- Outer shell of a toy robot's left arm. It closes the hollow arm and half of the drum-shaped hand.
- Datum: the shoulder axis; x outward from the toy's centre plane, y forward of the axis, z up from it.
- Inner shell, in ABS: it carries the shoulder joint. The hand's seam is the plane x = 48, where its drum is 25 mm across with a 1.65 mm wall, centred at y 41.5.
- At the hand's centre the inner shell has a post with a hole that widens from 2.65 to 2.8 mm and opens toward +x.
- At y 17, z 0 it has a 2.4 mm hole through a floor that ends at x 46.2; a 2.2 × 6.5 mm screw comes through from the body side, its head seated at x 44.4.
- A child may pull the hand outward with 90 N. It must not open, and nothing small may come out.
- 60,000 a year.

Splitting the arm along its length lets both shells be hollow. The outer one drops straight out of its mould; the inner one still needs two slides, for the neck of its shoulder joint. This one is green ABS with walls of about 1.5 mm.

One screw sits well up the arm, and a pull acts at the hand, 24.5 mm further on. The screw alone would let the hand gape. So the seam is also bonded with solvent, which ABS takes well. The hand's rim offers roughly 100 mm², so 90 N is about 1 MPa there, and the screw serves as the clamp while the joint sets.

The screw's boss is 4.4 mm across with a 1.7 mm pilot. It lands on the inner shell's floor. The screw reaches 4.7 mm into the boss, but the last 1.8 mm is its point, so about 2.9 mm of full thread bites.

A 2.5 mm peg in the middle of the hand reaches 3.5 mm past the seam into the inner post. It lines the two drum halves up, so no step is left at the seam. The hand's outer face has a dimple, and a 0.3 mm groove with a small notch marks the elbow.

CAD program (FreeCAD, mm):

```python
"""Left outer arm. Forward is -y here, against the brief's y: the hand's centre is at y -41.5 and the screw at y -17."""

import math
import FreeCAD as App
import Part
from FreeCAD import Vector

DRAFT = 1
FAR = 200
SMALL_PILOT = 1.7
SMALL_BOSS = 4.4
SEAT = 1.8
ARM_WALL, ARM_ROOT, ARM_L, ARM_SCREW_Y, ARM_SEAT_X, ELBOW_Y = 1.5, 30, 41.5, -17, 44.4, -20.5
HAND_X, ELBOW_NOTCH = 48, (2.6, 4.4)
ARM_PEG, ARM_PLATE = 2.5, 2.8  # the hand's peg, and the thickness of the inner shell's plate at the shoulder
HAND = [(42, 0), (42, 1.2), (41, 2), (41, 3), (41, 8), (41, 11), (43.5, 12.3), (HAND_X, 12.6), (52.5, 12.3), (54.6, 10), (54.8, 8.2), (55, 7.6), (56.2, 7.2), (56.3, 5), (56.3, 2.6), (55.2, 1.6), (55, 0)]  # x, radius
HAND_ROOM = [(43.4, 0), (43.4, 9.6), (44.6, 10.6), (HAND_X, 11), (51.4, 10.5), (53.2, 8.6), (53.5, 0)]
ARM = [  # from the shoulder to the hand: x, y, half thickness, half height
    (28, 0.1, 7.8, 7.8), (33.5, -0.2, 7.8, 7.8), (40, -3.5, 7.2, 7.8), (45.5, -12, 6.2, 7.6), (HAND_X, -23, 5.6, 7.2), (HAND_X, -31, 5.4, 7), (HAND_X, -39, 5.4, 7)]


def blend(cage, steps=3):
    """Points on the cubic B-spline of a row of control points; it never overshoots them, so draft in the cage is draft on the skin."""
    ends = [[2 * a - b for a, b in zip(cage[0], cage[1])], *cage, [2 * a - b for a, b in zip(cage[-1], cage[-2])], cage[-1]]
    points = []
    for k in range((len(cage) - 1) * steps + 1):
        i, t = k // steps, k % steps / steps
        weights = ((1 - t) ** 3, 3 * t**3 - 6 * t * t + 4, -3 * t**3 + 3 * t * t + 3 * t + 1, t**3)
        points.append(tuple(sum(w * v for w, v in zip(weights, column)) / 6 for column in zip(*ends[i:i + 4])))
    return points


def sculpt(rings):
    """The solid lofted through closed sections."""
    wires = []
    for ring in rings:
        curve = Part.BSplineCurve()
        curve.interpolate(Points=ring, PeriodicFlag=True, Parameters=[float(k) for k in range(len(ring) + 1)])
        wires.append(Part.Wire([curve.toShape()]))
    return Part.makeLoft(wires, True, False, False, 8)


def outline(run, *corners):
    """A flat face. A smooth curve passes through the points of the run; lines join its end to its start by way of the corners."""
    curve = Part.BSplineCurve()
    curve.interpolate(run)
    lines = Part.makePolygon([run[-1], *corners, run[0]])
    return Part.Face(Part.Wire([curve.toShape(), *lines.Edges]))


def block(x=(-FAR, FAR), y=(-FAR, FAR), z=(-FAR, FAR)):
    """A box between limits."""
    return Part.makeBox(x[1] - x[0], y[1] - y[0], z[1] - z[0], Vector(x[0], y[0], z[0]))


def rod(d, start, end, draft=0):
    """A round pin or hole, d across at its start, that widens toward its end by its draft."""
    way = end - start
    if draft:
        return Part.makeCone(d / 2, d / 2 + way.Length * slope(draft), way.Length, start, way)
    return Part.makeCylinder(d / 2, way.Length, start, way)


def slope(degrees):
    return math.tan(math.radians(degrees))


def polar(r, degrees):
    return r * math.cos(math.radians(degrees)), r * math.sin(math.radians(degrees))


def arm_skin(depth=0):
    rows, rings = blend(ARM), []
    for i, (x, y, across, high) in enumerate(rows):
        before, after = rows[max(i - 1, 0)], rows[min(i + 1, len(rows) - 1)]
        out = Vector(before[1] - after[1], after[0] - before[0], 0).normalize()
        rings.append([Vector(x, y, 0) + out * polar(across - depth, k * 22.5 + 11)[0] + Vector(0, 0, polar(high - depth, k * 22.5 + 11)[1]) for k in range(16)])
    return sculpt(rings)


def hand(profile):
    """A barrel about x, from (x, radius) points."""
    points = [Vector(x, -ARM_L - r, 0) for x, r in blend(profile, 2)]
    return outline(points).revolve(Vector(0, -ARM_L, 0), Vector(1, 0, 0), 360)


def arm_room():
    return arm_skin(ARM_WALL).fuse(hand(HAND_ROOM))


def inner_side():
    """All on the body's side of the arm's seam, and its root."""
    root, z = ARM_ROOT + ARM_PLATE, -20
    seam = [Vector(x, y, z) for x, y, _, _ in blend(ARM) if x > root + 1 and y > -32]
    face = outline([Vector(root, seam[0].y + 0.3, z), *seam], Vector(HAND_X, -70, z), Vector(0, -70, z), Vector(0, 20, z), Vector(root, 20, z))
    return face.extrude(Vector(0, 0, 40))


def arm_shell():
    arm = arm_skin().common(block(x=(ARM_ROOT, FAR)))
    notch = block((HAND_X, FAR), (ELBOW_Y - ELBOW_NOTCH[0], ELBOW_Y), (-ELBOW_NOTCH[1] / 2, ELBOW_NOTCH[1] / 2))
    groove = block(y=(ELBOW_Y - 0.4, ELBOW_Y + 0.4)).fuse(notch)
    arm = arm.cut(groove.cut(arm_skin(0.3)))
    return arm.fuse(hand(HAND)).cut(arm_room())


def at(x):
    return Vector(x, ARM_SCREW_Y, 0)


def peg(x):
    return Vector(x, -ARM_L, 0)


outer = arm_shell().cut(inner_side())
outer = outer.fuse(rod(SMALL_BOSS, at(ARM_SEAT_X + SEAT), at(60), DRAFT).common(arm_skin(0.7)))
outer = outer.fuse(rod(3.6, peg(HAND_X), peg(HAND_ROOM[-1][0] + 0.3), DRAFT))
outer = outer.fuse(rod(ARM_PEG, peg(HAND_X - 3.5), peg(HAND_X)))
outer = outer.cut(rod(SMALL_PILOT, at(ARM_SEAT_X), at(ARM_SEAT_X + 7)))

result = outer
Part.show(result)
```
